A skin electrode in a prosthetic forearm has to follow the muscle as it swells, and this part holds it in the inner socket's wall and presses it gently to the skin; 400 are needed a year. Measured outward from the wall's skin face, the electrode (27 x 18 x 10 mm, corners of 4 mm radius, back edges of 2.5 mm) must rest with its own face 0.8 mm proud toward the skin and its contacts 0.4 mm further, and it has a cable socket 4.2 mm wide in one short end, 2.7 to 5.7 mm out. The opening in the wall is 33.6 x 24.6 mm with 7.3 mm corners and 2.6 mm deep, a rigid outer shell lies 10.7 mm out behind the corners of the other short end and 12.4 mm out behind those of the socket's end, the contacts must stay at least 0.5 mm proud when pushed in, and sweat is constant.

The electrode must float, yet not sink. I mould the mount in NBR as a cup on a thin web. The web is 1.2 mm wide and 0.6 mm thick, and joins the cup to a rim 1 mm wide and 2.6 mm high, which is glued in the opening with 0.1 mm all round.

The cup is 0.3 mm smaller than the electrode in length and width, so it grips without a fastener, and it closes behind the back with 1 mm of rubber. The electrode is pressed in from the skin's side. The cup's back stands 10.2 mm out, so after 0.5 mm of travel the outer shell stops the end away from the cable, with the contacts there still 0.7 mm proud. A plain back would let the cable's end tip in by 2.2 mm with only the web to resist it, and its contact would then lie 1 mm below the wall's face instead of 0.5 mm proud. So the back has two studs beside the window, 2.8 mm in diameter and 1.7 mm high, centred 9.5 mm from the middle toward the cable and 5 mm to either side: they stand 11.9 mm out and stop that end after 0.5 mm too, with its contact also 0.7 mm proud. A 6 mm wide window through the end wall and back corner lets the cable plug in.

The part in build123d (millimetres):

```python
"""Electrode mount. A cup that closes behind the electrode, on a thin web that presses it to the skin. After 0.5 mm the outer shell backs the cup, at the cable's end on two studs, with the contacts still 0.7 proud"""

from build123d import *

ELECTRODE = (27, 18, 10)
ELECTRODE_CORNER = 4
ELECTRODE_EDGE = 2.5
ELECTRODE_PROUD = 0.8
MOUNT_H, MOUNT_RIM, MOUNT_WEB, MOUNT_WEB_T, MOUNT_GRIP = 2.6, 1, 1.2, 0.6, 0.3  # the electrodes' rubber mounts
STUD_D, STUD_H, STUD_AT = 2.8, 1.7, (-9.5, 5)  # on the flat of the back, beside the plug's window
CUT = Mode.SUBTRACT


def electrode_outline(margin, mode=Mode.ADD):
    RectangleRounded(ELECTRODE[0] + 2 * margin, ELECTRODE[1] + 2 * margin, ELECTRODE_CORNER + margin, mode=mode)


MOUNT_MARGIN = 2 * MOUNT_RIM + MOUNT_WEB


def electrode_room(margin):
    """The electrode's case as its mount sees it, or a surface that far outside it."""
    with BuildPart() as room:
        with BuildSketch():
            electrode_outline(margin)
        extrude(amount=ELECTRODE[2] - ELECTRODE_PROUD + max(0, margin))
        fillet(room.edges().group_by(Axis.Z)[-1], ELECTRODE_EDGE + margin)
    return room.part


with BuildPart() as mount:
    with BuildSketch():
        electrode_outline(MOUNT_MARGIN)
    extrude(amount=MOUNT_H)
    with BuildSketch(Plane.XY.offset(MOUNT_WEB_T)):
        electrode_outline(MOUNT_RIM + MOUNT_WEB)
    extrude(amount=MOUNT_H, mode=CUT)
    add(electrode_room(MOUNT_RIM))
    add(electrode_room(-MOUNT_GRIP / 2), mode=CUT)
    with BuildSketch(Plane.XY.offset(MOUNT_H)):  # way for the plug
        with Locations((-ELECTRODE[0] / 2, 0)):
            RectangleRounded(2 * ELECTRODE_EDGE + 3, 6, 1)
    extrude(amount=ELECTRODE[2], mode=CUT)
    with BuildSketch(Plane.XY.offset(ELECTRODE[2] - ELECTRODE_PROUD + MOUNT_RIM)):  # studs that stop the cable's end on the outer shell
        with Locations([(STUD_AT[0], way * STUD_AT[1]) for way in (1, -1)]):
            Circle(STUD_D / 2)
    extrude(amount=STUD_H)

result = mount.part
```
